Two rubber lip seals sit one behind the other on a propeller shaft, with grease between them. Design the piece that keeps them apart.

- Both seals are pressed into a 12 mm bore. The gap between them is 1.7 mm.
- The front seal offers only its rim to lean on, from 10 to 12 mm diameter. Its lip and spring lie inside that.
- The shaft is 5.98 mm across and turns at up to about 4,000 rpm. It must never be touched.
- The space inside should hold as much grease as it can.
- The piece goes in by hand after the first seal.
- Sea water may reach it if the outer seal leaks.
- 1,000 a year.

A plain ring does this. Its length is the gap, 1.7 mm. Outside it measures 11.9 mm, so it drops into the 12 mm bore by hand and cannot wander far.

The bore is the one real choice. It has to be under 10 mm to cover the front seal's rim fully, and large to leave room for grease. At 9 mm it stays 1.5 mm clear of the shaft all round and holds about 60 mm³.

Acetal suits the place: it takes up little water, does not corrode, and would not score the shaft if it ever touched. The ring is turned, drilled and parted off from rod in one chucking. A mould would not pay for so simple a shape at 1,000 a year.

The part in FreeCAD (millimetres):

```python
"""Seal spacer."""

import FreeCAD as App
import Part
from FreeCAD import Vector

SEAL_D = 12
SPACER_L, SPACER_BORE, SPACER_PLAY = 1.7, 9, 0.1  # grease chamber

spacer = Part.makeCylinder((SEAL_D - SPACER_PLAY) / 2, SPACER_L)
spacer = spacer.cut(Part.makeCylinder(SPACER_BORE / 2, SPACER_L))

result = spacer
Part.show(result)
```
